Eight of these hold a motor's laminated stator together and anchor its housings, so 48,000 are needed a year. Each lies in a row of 10.1 mm holes through 68 mm of thin steel sheets and a 4 mm steel plate at each end, 76 mm in all; the sheets and plates are welded to it along its length. The plates' outer faces are machined after welding, and nothing may stand proud of them. M6 screws from the housings enter along the axis from either end, reach up to 10 mm into the part, and are tightened to about 6 kN.

The part has to weld well and take a thread, and mild steel S235 does both. Bright bar of 10 mm drops into the 10.1 mm holes as bought, so only the ends need work: cut, faced and chamfered 0.3 mm.

At 75 mm long it sits 0.5 mm below each plate's face, out of the way of the facing cut and of the housing. Both ends are tapped M6, 13 mm deep, so a screw that reaches 10 mm in never bottoms. Round the thread 2 mm of wall remains, a section of π/4 × (10² − 6²) = 50 mm², and 6 kN puts 120 MPa on it. I tap after welding, so heat and spatter can't spoil the threads. Both ends are alike, so a bar can't go in the wrong way round.

CAD program (CadQuery, mm):

```python
"""Stator bar."""

import math
import cadquery as cq

STACK_L = 68
END_PLATE_T = 4
BAR_D = 10
BAR_TAP = 13
BAR_SINK = 0.5
THREAD = {3: (0.5, 2.5, 3.4), 4: (0.7, 3.3, 4.5), 5: (0.8, 4.2, 5.5), 6: (1, 5, 6.6)}


def rise(length, angle):
    return length * math.tan(math.radians(angle))


def drilled_depth(size, depth):
    return depth + 2 * THREAD[size][0]


def tapped(size, depth):
    """A blind tapped hole down from z = 0."""
    core, floor = THREAD[size][1] / 2, -drilled_depth(size, depth)
    return (
        cq.Workplane("XZ")
        .polyline([(0, 0), (size / 2, 0), (size / 2, -depth), (core, -depth), (core, floor), (0, floor - rise(core, 20))])
        .close()
        .revolve(360, (0, 0, 0), (0, 1, 0))
    )


BAR_L = STACK_L + 2 * (END_PLATE_T - BAR_SINK)

hole = tapped(6, BAR_TAP)

result = (
    cq.Workplane("XY")
    .circle(BAR_D / 2)
    .extrude(-BAR_L)
    .edges("%CIRCLE")
    .chamfer(0.3)
    .cut(hole)
    .cut(hole.rotate((0, 0, 0), (1, 0, 0), 180).translate((0, 0, -BAR_L)))
)
```
